- Closes the back of a weatherproof camera pod. It comes off whenever the pod is taken from its shaft, since plug and retaining ring are reached through there.
- Datum: the pod's tilt axis; y across, z up, depth from the pod's end face.
- Pod outline: sides at y ±51 from z −12 to 8, a half-round top of 51 mm radius about z 8, and a flat belly at z −47 between y ±36.
- Pod wall: 3 mm thick, but 7 mm at the sides, which are flat inside at y ±44. Metal also reaches 5.5 mm from the middle of each thread and from (0, 58). Inside corners are rounded to a 3 mm radius, so gaps narrower than 6 mm are solid.
- Four M4 threads, 10 mm deep, at (±27, −39) and (±31, 39).
- A sunshield curves over the pod at 54 mm radius about z 8 and reaches 22 mm past the end face.
- The end face is bare metal; the joint must keep out rain and dust to IP54 after many openings.
- Weight here is swung by the tilt drive, rated 12 N m, which carries two such pods. The end face lies 95 mm behind the tilt axis; the camera, 0.3 kg, sits about 60 mm ahead of it. 120 a year.

A joint that is opened often wants a seal that stays put, so a 1.5 mm cord lies in a groove 2 mm wide and 1.15 mm deep. It runs inside the four screws, and water that follows a thread stays outside it. The groove leaves the cord 0.5 mm of room to spread and doesn't grip it, so a smear of silicone grease holds the EPDM cord in while the cap is off. A flat, stiff cap presses the cord evenly: milled 6061.

The cap is 22 mm deep and ends level with the sunshield. Its outline grows in three steps, 0.6, 1.3 and 2 mm beyond the pod. The first hides small errors of the pod's outline; the last, at 53 mm radius, still leaves 1 mm under the shield.

A round pocket, 74 mm across and 19 mm deep, leaves a 3 mm end wall. It takes out about 220 g that the tilt drive would have to swing. It doesn't ease the drive's holding load: the camera makes the pod nose-heavy, and 0.22 kg less at 104.5 mm behind the axis adds 0.23 N m to that. For the two pods that is about 0.45 N m. Beside the drive's 12 N m this is little, so the pocket stays.

Countersunk M4 × 30 screws pass through the full depth, which leaves 8 mm in the pod's threads.

CAD program (CadQuery, mm):

```python
"""Rear cap, drawn lying on its joint: x runs across the pod, y up from the tilt axis (the brief's y and z), and z is the depth outward from the pod's end face."""

import math
import cadquery as cq

CLEAR = {2: 2.4, 3: 3.4, 4: 4.5, 5: 5.5, 6: 6.6, 8: 9}
SINK = 2.24  # ISO 10642 head, in thread diameters
CORD_GROOVE = (2, 1.15)
CORD_LAND = 1.4
POD_R = 51
POD_CROWN_Z = 8
POD_BOTTOM = -47
POD_BOTTOM_Y = 36
POD_KNEE = -12
POD_WALL, POD_PAD_Y, POD_PORTS, POD_PORT_R, POD_FILLET = 3, 44, [(-27, -39), (27, -39), (-31, 39), (31, 39)], 5.5, 3
POD_CAP_T, POD_CAP_STEPS, REAR_CAP_POCKET = 22, [(0, 0.6), (7, 1.3), (14, 2)], (74, 19)


def tan(degrees):
    return math.tan(math.radians(degrees))


def cord_groove(hollow):
    """It is sunk from z = 0 upward."""
    width, depth = CORD_GROOVE
    outer = hollow.offset2D(CORD_LAND + width / 2)[0]
    inner = hollow.offset2D(CORD_LAND - width / 2)[0]
    return cq.Solid.extrudeLinear(outer, [inner], cq.Vector(0, 0, depth))


def pod_outline(grow=0):
    """Flat belly, two facets, short upright sides and a round top."""
    lean = math.degrees(math.atan2(POD_R - POD_BOTTOM_Y, POD_KNEE - POD_BOTTOM))
    r, belly, knee = POD_R + grow, (POD_BOTTOM_Y + grow * tan(45 - lean / 2), POD_BOTTOM - grow), POD_KNEE - grow * tan(lean / 2)
    return (
        cq.Sketch()
        .segment((-r, POD_CROWN_Z), (-r, knee))
        .segment((-r, knee), (-belly[0], belly[1]))
        .segment((-belly[0], belly[1]), belly)
        .segment(belly, (r, knee))
        .segment((r, knee), (r, POD_CROWN_Z))
        .arc((r, POD_CROWN_Z), (0, POD_CROWN_Z + r), (-r, POD_CROWN_Z))
        .assemble()
        .vertices("<Y")
        .fillet(3)
        .reset()
    )


def pod_hollow():
    room = (
        pod_outline(-POD_WALL)
        .rect(2 * POD_PAD_Y, 4 * POD_R, mode="i")
        .push([*POD_PORTS, (0, POD_CROWN_Z + POD_R - 1)])
        .circle(POD_PORT_R, mode="s")
        .reset()
    )
    wire = room.faces().val().outerWire()
    return wire.offset2D(-POD_FILLET)[0].offset2D(POD_FILLET)[0]  # every inside corner rounded


def make_rear_cap():
    """End cap that widens in three steps; z = 0 lies on the pod's body."""
    cap = cq.Workplane("XY")
    for z, grow in POD_CAP_STEPS:
        band = cq.Workplane("XY", origin=(0, 0, z)).placeSketch(pod_outline(grow)).extrude(POD_CAP_T - z)
        cap = band if z == 0 else cap.union(band)

    pocket_d, pocket_depth = REAR_CAP_POCKET
    pocket = cq.Workplane("XY").center(0, POD_CROWN_Z).circle(pocket_d / 2).extrude(pocket_depth)
    return (
        cap.cut(pocket)
        .cut(cq.Workplane(obj=cord_groove(pod_hollow())))
        .faces(">Z")
        .workplane(origin=(0, 0, POD_CAP_T))
        .pushPoints(POD_PORTS)
        .cskHole(CLEAR[4], SINK * 4, 90)
    )


result = make_rear_cap()
```
